- Turns a robot arm's pitch drive into a seat for the next joint, whose axis stands square to the first.
- Datum: the pitch axis and the gear's output face.
- Gear output: 64 mm diameter, eight M8 threads 12 mm deep on a 42 mm circle. It stands 3 mm out of the gear's fixed case, which is 86 mm across and must not be touched.
- Next joint's plate: its underside lies 12 mm above the pitch axis. It is forked, with 74 mm between its prongs. Each prong, centred 44 mm from the axis, has M6 screws 5.5 and 19.5 mm out from the gear's output face and a 4 mm dowel midway between them.
- Load: the outstretched arm tips the plate with 126 N m, and speeding it up adds 28 N m; peak torque about the pitch axis is 229 N m.
- The joint must go back in the same position after service.
- Four are needed each year.

The load tips the forked plate off its seat, so the seat's depth matters most. At 28 mm deep, the inner screws stand 21 mm and the outer ones 7 mm from the edge that the plate tips on. The inner screws then pull with about (126 + 28) / (2 × 0.0233) = 3.3 kN each, which M6 takes.

The block is milled from 6061-T6 plate and anodised black. Its round head, 70 mm across, stands up between the prongs; the 6 mm fillets at its foot end 0.16 mm short of them on each side. A shoulder 100 mm wide carries both prongs and is about 23 mm high under the screws, room for 15 mm of thread.

A recess 1.5 mm deep centres the block on the gear's output. From the other side a 58 mm bore leaves a 6.5 mm wall for the eight M8 screws; their heads, 55 mm across the circle, lie inside it. Reamed holes take the dowels, which set the position again after service.

The part in build123d (millimetres):

```python
"""Shoulder block. z runs along the pitch axis: the gear's output face lies at z = -29, and the block reaches from it toward -z.
y points along the next joint's axis, up to its plate."""

import math
from types import SimpleNamespace as Sizes
from build123d import *

PITCH = {2.5: 0.45, 3: 0.5, 4: 0.7, 5: 0.8, 6: 1, 8: 1.25, 10: 1.5}
TAP_DRILL = {2.5: 2.05, 3: 2.5, 4: 3.3, 5: 4.2, 6: 5, 8: 6.8, 10: 8.5}
CLEAR = {2.5: 2.9, 3: 3.4, 4: 4.5, 5: 5.5, 6: 6.6, 8: 9, 10: 11}
BEARINGS = {"6903": (17, 30, 7, 21.2), "6900": (10, 22, 6, 13.8), "6005": (25, 47, 12, 32)}  # bore, outside, width, inner ring
LEAD_IN = 0.5
PILOT_PLAY = 0.05
SEAT_GRIP = 0.01
SEAT_PLAY = 0.02
PIN_SEAT = 3.98
PIN_DEPTH = 6
STANDOFF_L = 8
SEAL_W = 4


def drive(**given):
    d = Sizes(**given)
    d.bore, d.race, d.width, d.inner = BEARINGS[d.bearing]
    d.front_seat, d.rear_seat = d.race - SEAT_GRIP, d.race + SEAT_PLAY
    d.floor = d.flange + d.spigot + 1
    d.front = d.floor + SEAL_W + 1
    d.stator_z = d.front + d.width + 2
    d.top = d.stator_z + d.stator_l + 5
    d.rear = d.top - 3
    d.brake_z = d.top + d.shield
    d.board_z = d.brake_z + d.brake_l + STANDOFF_L
    d.shaft_end = d.board_z - 3.5
    d.hub_z, d.clip_z = d.brake_z + 1, d.brake_z + d.brake_l + 0.2
    d.rotor_z = d.stator_z + (d.stator_l - d.rotor_l) / 2
    d.lead_z = d.stator_z + d.stator_l - 5
    d.gear_bolts = circle(d.pcd, d.bolts, 180 / d.bolts)
    d.out_bolts = circle(d.out_pcd, d.out_count)
    d.shield_bolts = circle(d.housing_d - 5, 4, 45)
    d.brake_bolts = circle(d.brake_d + 8, 3)
    d.driver_bolts = [(d.driver_x - d.driver_l / 2 + 6, s * (d.driver_w / 2 + 4)) for s in (-1, 1)]
    return d


def circle(d, count, start=0):
    return [polar(d / 2, start + 360 * k / count) for k in range(count)]


def polar(r, angle):
    return r * math.cos(math.radians(angle)), r * math.sin(math.radians(angle))


LARGE = drive(name="Large", size=25, nose_d=86, nose=26, out=29, out_d=64, flange_d=107, flange=10, spigot_d=67, spigot=6, pcd=96, bolt=5, bolts=10,
              out_count=8, out_pcd=42, out_bolt=8, out_thread=12, cup_d=61, bearing="6903", wave_d=14, key=5, tip_d=12, clip=10, seal_d=26, core_d=2.8, seat_d=22, stator_d=69, stator_bore=40, stator_l=38, rotor_l=26,
              housing_d=79, rim=6, shield=8, brake_d=52, brake_l=24, driver_x=-78, driver_l=52, driver_w=44, driver_h=30, gear_screw=25,
              spring=Sizes(room=2, strip=0.5, turns=3, sold_as="three nested turns of 0.5 strip, 3.2 free, 260 N at 2"),
              ratio=160, rated=128, peak=229, speed=75, motor="1.24 N m 270 W", amps=15, holding="11 W, 2 N m", grams=(620, 330, 150, 270, 90, 210, 120))
RECESS = 1.5
PLATE_T = 12
DRIVE_LIFT = 24
TAIL_L = 133
TAIL_HALF = 52
BLOCK_T = 28
PRONG_X, PRONG_Y = -119, 44
PRONG_SCREWS, PRONG_PINS = [(PRONG_X + x, s * PRONG_Y) for x in (-7, 7) for s in (-1, 1)], [(PRONG_X, s * PRONG_Y) for s in (-1, 1)]
HUB_BORE = 58
HUB_WALL = 6.5
CUT = Mode.SUBTRACT
ABOUT_Y = Plane.ZX


def outline(points):
    """A polygon; a third number rounds that corner."""
    with BuildSketch() as sketch:
        with BuildLine():
            Polyline(*[p[:2] for p in points], close=True)
        make_face()
        for p in points:
            if len(p) > 2 and p[2] > 0:
                fillet(sketch.vertices().sort_by_distance(p[:2])[0], p[2])
    return sketch.sketch


def keyhole(r, tail, blend=0):
    """A round head about the origin with a tail."""
    arm = outline(tail)
    with BuildSketch() as sketch:
        Circle(r)
        add(arm)
        if blend:
            fillet([v for v in sketch.vertices() if abs(math.hypot(v.X, v.Y) - r) < 1e-4 and abs(v.Y) > 1], blend)
    return sketch.sketch


def slab(sketch, z0, z1, plane=Plane.XY, mode=Mode.ADD):
    return extrude(plane.offset(z0) * sketch, z1 - z0, dir=plane.z_dir, mode=mode)


def spun(profile, plane=Plane.XY, mode=Mode.ADD):
    return revolve(plane * (Plane.XZ * outline(profile)), Axis(plane.origin, plane.z_dir), mode=mode)


def rods(points, d, z0, z1, plane=Plane.XY, mode=Mode.ADD):
    with Locations(*[plane * Pos(u, v, (z0 + z1) / 2) for u, v in points]):
        Cylinder(d / 2, abs(z1 - z0), mode=mode)


def holes(points, d, z0, z1, plane=Plane.XY):
    rods(points, d, z0, z1, plane, CUT)


def tapped(points, m, face, depth, plane=Plane.XY):
    """Blind threads from a face, drilled two pitches deeper."""
    holes(points, m, face, face + depth, plane)
    holes(points, TAP_DRILL[m], face, face + depth + math.copysign(2 * PITCH[m], depth), plane)


def seat(d, face, depth, plane=Plane.XY):
    """A bore from a face, with its lead-in."""
    lead = math.copysign(LEAD_IN, depth)
    spun([(0, face), (d / 2 + LEAD_IN, face), (d / 2, face + lead), (d / 2, face + depth), (0, face + depth)], plane, CUT)


face, top, half = RECESS - LARGE.out, DRIVE_LIFT - PLATE_T, TAIL_HALF - 2
with BuildPart() as part:
    slab(keyhole(35, [(-half, top, 1), (-half, -10, 6), (0, -22), (half, -10, 6), (half, top, 1)], 6), face - BLOCK_T, face)
    seat(LARGE.out_d + PILOT_PLAY, face, -RECESS)
    holes([(0, 0)], HUB_BORE, face - BLOCK_T, -LARGE.out - HUB_WALL)
    holes(LARGE.out_bolts, CLEAR[8], face - BLOCK_T, face)
    tapped([(face - TAIL_L - x, y) for x, y in PRONG_SCREWS], 6, top, -15, ABOUT_Y)
    holes([(face - TAIL_L - x, y) for x, y in PRONG_PINS], PIN_SEAT, top - PIN_DEPTH - 1, top, ABOUT_Y)

result = part.part
```
